This is the last wheel of a small gearbox, fixed on an unhardened stainless shaft and driven at a 2.4:1 reduction by a hardened 10-tooth pinion (module 0.4, 20°, profile shift +0.35) whose axis is 6.8 mm away. Distances run forward from the rear bearing's flange: the shaft has a straight knurl of 3.05 mm diameter from 0.1 to 3.4 mm, then a 3.97 mm shoulder; the front bearing's flange is at 3.5 mm; the pinion reaches 3.0 mm; and bosses of the front plate come within 5.3 mm of the axis from 2.4 mm on, and within 5.1 mm from 3.1 mm on. It must carry 0.39 N m in both directions, turns at 280 rpm in grease, keeps the shaft from moving endwise, and 200,000 are made each year.

Ratio and centre distance give 24 teeth at module 0.4, with a shift of -0.35 to match the pinion. The tooth load is 390 / 4.8 = 81 N. On a face 2.8 mm wide, with a form factor of about 0.3, the root sees 81 / (2.8 × 0.4 × 0.3) = 240 MPa, so the wheel is 16MnCr5, case hardened, and has full round roots. Metal injection moulding forms teeth and hub together.

The teeth are 2.8 mm long and stop short of the front plate's inner bosses, which would clear their 5.06 mm tips by 0.04 mm at most. A 5.6 mm hub carries on for another 0.5 mm, meets the shaft's shoulder and runs against the front bearing. Overall 3.3 mm leaves 0.1 mm at each flange, which holds the shaft endwise without clips.

The bore is reamed to 3.00 mm, 0.05 mm tight on the knurl. The wheel is hard and the knurl soft, so the knurl's crests give and the bore stays whole. Chamfers of 0.2 mm lead it on.

The part in FreeCAD (millimetres):

```python
"""Output wheel. Its hub stops on the shaft's shoulder and runs on the front bearing; its back runs on the rear bearing.

z = 0 is the wheel's back, 0.1 mm forward of the rear bearing's flange; +z runs forward.
"""

from math import acos, cos, degrees, pi, radians, sin, tan
import FreeCAD as App
import Part
from FreeCAD import Vector

MODULE, PRESSURE_ANGLE, SHIFT, BACKLASH = 0.4, 20, 0.35, 0.03  # backlash of each gear; pinions +SHIFT, wheels -SHIFT
OUTPUT_TEETH = 24
OUTPUT_WHEEL_L = 2.8
CAST_DRAFT = 3
WHEEL_BORE = 3
WHEEL_HUB_D = 5.6
WHEEL_HUB_L = 0.5
OUTPUT_CHAMFER = 0.2
WHEEL_SEAT_L = OUTPUT_WHEEL_L + WHEEL_HUB_L


def polar(r, angle):
    return Vector(r * cos(radians(angle)), r * sin(radians(angle)), 0)


def rim(part, z, d):
    """The round edges of that diameter about the axis, at that level."""
    return [e for e in part.Edges if isinstance(e.Curve, Part.Circle)
            and abs(e.Curve.Radius - d / 2) < 1e-3 and e.Curve.Center.distanceToPoint(Vector(0, 0, z)) < 1e-3]


def tip_radius(teeth, shift):
    return MODULE * (teeth / 2 + 1 + shift)


def spline(points):
    curve = Part.BSplineCurve()
    curve.interpolate(points)
    return curve.toShape()


def gear_outline(teeth, shift):
    """Involute teeth with round roots; one tooth lies on +x. The wheels have a full root: one arc, tangent to both flanks"""
    alpha = radians(PRESSURE_ANGLE)
    base, tip = MODULE * teeth / 2 * cos(alpha), tip_radius(teeth, shift)
    root = tip - 2.25 * MODULE
    at_base = (pi / 2 + 2 * shift * tan(alpha) - BACKLASH / MODULE) / teeth + tan(alpha) - alpha
    half_gap = pi / teeth - at_base
    foot = root * cos(half_gap) / (1 - sin(half_gap))

    def half_tooth(r):
        pressure = acos(min(base / r, 1))
        return degrees(at_base - tan(pressure) + pressure)

    radii = [foot + (tip - foot) * k / 6 for k in range(7)]
    step = 360 / teeth
    edges = []
    for middle in (k * step for k in range(teeth)):
        rising = [polar(r, middle - half_tooth(r)) for r in radii]
        falling = [polar(r, middle + half_tooth(r)) for r in reversed(radii)]
        edges += [
            spline(rising),
            Part.Arc(rising[-1], polar(tip, middle), falling[0]).toShape(),
            spline(falling),
            Part.Arc(falling[-1], polar(root, middle + step / 2), polar(foot, middle + step - half_tooth(foot))).toShape(),
        ]
    return Part.Face(Part.Wire(edges))


wheel = gear_outline(OUTPUT_TEETH, -SHIFT).extrude(Vector(0, 0, OUTPUT_WHEEL_L))
hub = Part.makeCone(WHEEL_HUB_D / 2, WHEEL_HUB_D / 2 - WHEEL_HUB_L * tan(radians(CAST_DRAFT)), WHEEL_HUB_L,
                    Vector(0, 0, OUTPUT_WHEEL_L))
wheel = wheel.fuse(hub).removeSplitter()
wheel = wheel.cut(Part.makeCylinder(WHEEL_BORE / 2, WHEEL_SEAT_L + 2, Vector(0, 0, -1)))
wheel = wheel.makeChamfer(OUTPUT_CHAMFER, rim(wheel, 0, WHEEL_BORE) + rim(wheel, WHEEL_SEAT_L, WHEEL_BORE))

result = wheel
Part.show(result)
```
